- 120,000 a year, one for each side of every stator tooth.
- Job: keeps a 460 V coil off the iron of its tooth, at up to 155 °C.
- Tooth, measured from its centre line and from the motor's axis: flank at 4 mm, from 28.7 to 43.5 mm. Below that the tip slopes out at 45° to 5.8 mm at 26.9.
- Slot floor: square to the tooth at 43.5 mm, already covered with 0.25 mm paper from 5 mm beside the centre line outward. The slot's middle is at 11.7 mm; keep 0.6 mm clear of it for a divider.
- Coil: its inner side lies 4.3 mm from the centre line.
- Iron 152.25 mm long, with cap bases 3.1 mm thick on both ends.
- The coil is wound in place, so the piece must stay put unaided until then.

Only 0.3 mm separates flank and coil, so this has to be a thin sheet that bears heat: aramid paper, 0.25 mm, with 0.05 mm of play.

One strip covers everything the coil could touch. It starts on the sloping tip, runs up the flank and turns along the slot floor to 10.8 mm from the centre line. There it laps the floor paper by 5.8 mm, so no straight gap leads to the iron.

Two creases, made over a hot form after die-cutting, give it that shape. They also solve the holding: the paper wants to open, so it braces itself between tip and floor until the coil traps it.

It is 158.25 mm long and stands 3 mm out of the iron at each end, beside the cap's base, where the wire turns over the edge.

The model, in FreeCAD:

```python
"""Slot liner."""

import math

import FreeCAD as App
import Part
from FreeCAD import Vector

SHEET_T = 0.35
SHEETS = 435
STACK_L = SHEETS * SHEET_T
TOOTH_W, TIP_W, TOOTH_FOOT, YOKE_AT = 8, 11.6, 28.7, 43.5
LINER_T, LINER_PLAY, LINER_OVER = 0.25, 0.05, 3  # the liners slide in with play, and stand out of the iron at both ends
SLOT_R, LINER_LAP = 2 * LINER_T + LINER_PLAY, (5, 10.8)  # the slot's corners, and from where to where beside a tooth's middle the liners lap


def outline(corners):
    """A face through corners (x, y, radius)."""
    points = [Vector(x, y, 0) for x, y, r in corners]
    bends = []
    for i, (x, y, r) in enumerate(corners):
        p = points[i]
        if not r:
            bends.append([p])
            continue
        back = (points[i - 1] - p).normalize()
        ahead = (points[(i + 1) % len(points)] - p).normalize()
        half = back.getAngle(ahead) / 2
        start = p + back * (r / math.tan(half))
        middle = p + (back + ahead).normalize() * (r / math.sin(half) - r)
        end = p + ahead * (r / math.tan(half))
        bends.append([start, middle, end])
    edges = []
    for bend, following in zip(bends, [*bends[1:], bends[0]]):
        if len(bend) == 3:
            edges.append(Part.Arc(*bend).toShape())
        edges.append(Part.LineSegment(bend[-1], following[0]).toShape())
    return Part.Face(Part.Wire(edges))


def beside(line, by):
    """The corners of a line (x, y, radius), moved to its left by a distance."""
    ways = [Vector(b[0] - a[0], b[1] - a[1], 0).normalize() for a, b in zip(line, line[1:])]
    corners = []
    for (x, y, r), before, after in zip(line, [ways[0], *ways], [*ways, ways[-1]]):
        mitre = (before + after) * (by / (1 + before.dot(after)))
        corners.append((x - mitre.y, y + mitre.x, r and r - by * (1 if before.cross(after).z > 0 else -1)))
    return corners


TOOTH_FLANK = [(TIP_W / 2, TOOTH_FOOT - (TIP_W - TOOTH_W) / 2, 0), (TOOTH_W / 2, TOOTH_FOOT, SLOT_R), (TOOTH_W / 2, YOKE_AT, SLOT_R)]
SLOT_LINER = beside([*TOOTH_FLANK[:2], (TOOTH_W / 2, YOKE_AT - LINER_T, SLOT_R), (LINER_LAP[1], YOKE_AT - LINER_T, 0)], -LINER_PLAY)
LINER_L = STACK_L + 2 * LINER_OVER


def liner(line):
    face = outline([*line, *reversed(beside(line, -LINER_T))])
    return face.translated(Vector(0, 0, -LINER_L / 2)).extrude(Vector(0, 0, LINER_L))


def make_slot_liner():
    """Lines a tooth's tip and flank, and laps the yoke liner by nearly 6. Its creases spring open
    against tip and yoke, which holds both liners until the coil is wound."""
    return liner(SLOT_LINER)


result = make_slot_liner()
Part.show(result)
```
